The centre contact of a 50 ohm coaxial plug joins the cable's core to the jack's socket. An installer crimps it on, then pushes it into the plug's insulator from behind, where it must stay without tools or glue.

Measured back from the plug's reference plane:

- Mating end 1.32 to 1.37 mm across, tip at 0.35 or deeper, entering a spring socket 500 times
- Insulator: cavity floor at 5.55; then a 2.9 mm bore to 7.8; an elastic throat of 1.95 mm to 8.05, with a funnel behind it; a 2.55 mm bore from 8.23 to 12.5; a 3.1 mm pocket from 12.5 to 14.0
- Cable core 0.9 mm; the crimp die closes a 2.14 mm barrel to a 1.72 mm hexagon
- The installer must see that the core is fully in
- -55 to +85 °C
- 500,000 a year

The barrel must fold under the die without cracking, so the pin is turned from ductile C260 brass. Gold over nickel keeps the contact resistance low through repeated matings.

The 1.35 mm front tapers over 1.3 mm to open the socket gently. Its tip sits 0.7 behind the plane.

From the cavity floor a cone rises from 1.9 to 2.4 mm at about 8°, spreading the throat on the way in. Its square rear shoulder, at 7.5, then catches in front of the throat. The 1.9 mm neck leaves 0.3 mm of rearward play, so the tip never lies deeper than 1.0. Behind the neck a 2.4 mm land centres the pin in the 2.55 bore, and a 2.9 mm collar stops it on the pocket's floor.

The core enters a 1.05 mm hole, 4 deep and countersunk. A 0.7 mm side hole near its end shows the wire.

The model, in CadQuery:

```python
"""Centre pin: its axis on z, its tip at z = 0, which is PIN_SET behind the reference plane, and the cable toward +z."""

import cadquery as cq
from math import radians, tan

NOSE_R, EDGE = 0.2, 0.2  # root radius of turned shoulders, edge break
SOCKET_L = 14
INSULATOR_SET = 0.35
CAVITY_L = 5.2
CATCH_L = 2.25
POCKET_L = 1.5
DRILL_POINT, SINK = 118, 0.2  # SINK: lead-in at the mouth of a hole
PIN_SET = 0.7  # IEC 61169-8: 0.35 at least behind the plane
PIN_D, SHANK_D = 1.35, 2.14  # IEC 61169-8
TIP_D, TIP_L = 0.35, 1.3
RAMP_AT = INSULATOR_SET + CAVITY_L - PIN_SET
LATCH_PLAY = 0.3  # the bulge passes the throat by this much
BULGE_D, BULGE_LAND, BULGE_TO = 2.4, 0.2, RAMP_AT + CATCH_L - LATCH_PLAY
NECK_D, NECK_L, GUIDE_L = 1.9, 0.9, 0.6  # behind the neck a land as thick as the bulge centres the pin
GUIDE_TO = BULGE_TO + NECK_L + GUIDE_L
COLLAR_D, COLLAR_T, COLLAR_AT = 2.9, 0.5, SOCKET_L - POCKET_L - PIN_SET
PIN_L = COLLAR_AT + COLLAR_T
CORE_D, CORE_L = 1.05, 4  # RG58: takes the core of 0.9
SIGHT_D, SIGHT_AT = 0.7, PIN_L - CORE_L + 0.5


def slope(degrees):
    return tan(radians(degrees))


def outline(*corners):
    """Draws a polygon as a sketch; a corner's third number is its radius."""
    points = [corner[:2] for corner in corners]
    sketch = cq.Sketch().polygon(points + points[:1])
    for x, y, radius in (corner for corner in corners if len(corner) == 3):
        sketch = sketch.reset().vertices(cq.selectors.NearestToPointSelector((x, y, 0))).fillet(radius)
    return sketch.reset()


core_at, neck_to = PIN_L - CORE_L, BULGE_TO + NECK_L
profile = outline(
    (0, 0), (TIP_D / 2, 0, EDGE), (PIN_D / 2, TIP_L), (PIN_D / 2, RAMP_AT, NOSE_R),
    (NECK_D / 2, RAMP_AT), (BULGE_D / 2, BULGE_TO - BULGE_LAND), (BULGE_D / 2, BULGE_TO),
    (NECK_D / 2, BULGE_TO), (NECK_D / 2, neck_to), (BULGE_D / 2, neck_to), (BULGE_D / 2, GUIDE_TO),
    (SHANK_D / 2, GUIDE_TO), (SHANK_D / 2, COLLAR_AT), (COLLAR_D / 2, COLLAR_AT), (COLLAR_D / 2, PIN_L),
    (CORE_D / 2 + SINK, PIN_L), (CORE_D / 2, PIN_L - SINK), (CORE_D / 2, core_at),
    (0, core_at - CORE_D / 2 / slope(DRILL_POINT / 2)),
)
pin = cq.Workplane("XZ").placeSketch(profile).revolve(360, (0, 0, 0), (0, 1, 0))

# side hole in which the cable's core shows
sight = cq.Workplane("YZ").center(0, SIGHT_AT).circle(SIGHT_D / 2).extrude(SHANK_D)
pin = pin.cut(sight)

result = pin
```
